A gear motor slides a robot's cargo lid by a rack, and this is the gear on its shaft. Measure from the motor's mounting face, along the shaft.

- Shaft: 8 mm, 20 mm long, with a flat from 5 mm to its end that leaves 7 mm.
- The motor's centring boss, 22 mm across, ends at 2.5 mm.
- Rack: stainless steel, module 1, 20 degrees, teeth down, pitch line 24 mm above the shaft's axis, from 16.7 to 24.7 mm.
- The rail that carries the rack fills 14.7 to 16.7 mm and hangs down to 17 mm above the axis.
- A guard closes the space at 25.7 mm, and at 26.5 mm radius.

The motor can give 3 N·m; in normal use the lid takes 40 N. The lid is also pushed by hand, which drives the gear backwards. Damp air, little grease. 40 a year.

A pitch line 24 mm from the axis means 48 teeth of module 1. Their tips reach 25 mm, so the toothed part can't lie under the rail, which hangs down to 17 mm. The gear is therefore a 7 mm wide toothed disc at the end of an 18 mm hub, 14 mm long. Set 1 mm off the boss, the teeth lie from 17.5 to 24.5 mm: inside the rack's width, 0.8 mm clear of the rail and 1.2 mm clear of the guard.

At the motor's full torque a tooth carries 3 / 0.024 = 125 N. Over 7 mm of width that is about 45 MPa at the root, which 6061-T6 bears easily. Bare, it would gall on the stainless rack with so little grease, so the finished gear is hard anodised, 25 µm thick, with the bore and the screw's thread masked. The blank is turned from bar and the teeth are hobbed; the hub is smaller than the root circle, so the hob runs out freely. The teeth are thinned by 0.1 mm for backlash. An M4 set screw, 6.5 mm from the hub's end, presses on the shaft's flat.

The model, in CadQuery:

```python
"""Pinion. z = 0 is the hub's end, 3.5 mm from the motor's mounting face; z runs along the shaft, away from the motor."""

import math
import cadquery as cq

sin = lambda degrees: math.sin(math.radians(degrees))
cos = lambda degrees: math.cos(math.radians(degrees))
MODULE, PINION_TEETH, BACKLASH = 1, 48, 0.1
PINION_W = 7
PINION_HUB_D = 18
PINION_HUB_L = 14
PINION_SCREW = 6.5  # from the hub's end
PINION_R = MODULE * PINION_TEETH / 2
BREAK = 0.5  # lead-in chamfers
PLANETARY_GEAR_MOTOR_SHAFT = 8  # shaft diameter


base, root, tip = PINION_R * cos(20), PINION_R - 1.25 * MODULE, PINION_R + MODULE
involute = lambda r: math.degrees(math.sqrt((r / base) ** 2 - 1) - math.acos(base / r))
flank = lambda r: math.degrees((math.pi * MODULE / 2 - BACKLASH) / 2 / PINION_R) + involute(PINION_R) - involute(r)
point = lambda r, angle: (r * cos(angle), r * sin(angle))
step = 360 / PINION_TEETH

teeth = cq.Workplane("XY", origin=(0, 0, PINION_HUB_L)).moveTo(*point(root, -flank(root)))
for middle in (k * step for k in range(PINION_TEETH)):
    teeth = (
        teeth.threePointArc(point(PINION_R, middle - flank(PINION_R)), point(tip, middle - flank(tip)))
        .threePointArc(point(tip, middle), point(tip, middle + flank(tip)))
        .threePointArc(point(PINION_R, middle + flank(PINION_R)), point(root, middle + flank(root)))
        .threePointArc(point(root, middle + step / 2), point(root, middle + step - flank(root)))
    )
teeth = teeth.close().extrude(PINION_W)

pinion = (
    cq.Workplane("XY")
    .circle(PINION_HUB_D / 2)
    .extrude(PINION_HUB_L)
    .union(teeth)
    .faces("<Z")
    .workplane(origin=(0, 0, 0))
    .hole(PLANETARY_GEAR_MOTOR_SHAFT)
    .faces("<Z")
    .edges()
    .chamfer(BREAK)
)

# M4 set screw on the shaft's flat
screw = cq.Workplane("YZ").center(0, PINION_SCREW).circle(4 / 2).extrude(PINION_HUB_D / 2)
pinion = pinion.cut(screw)

result = pinion
```
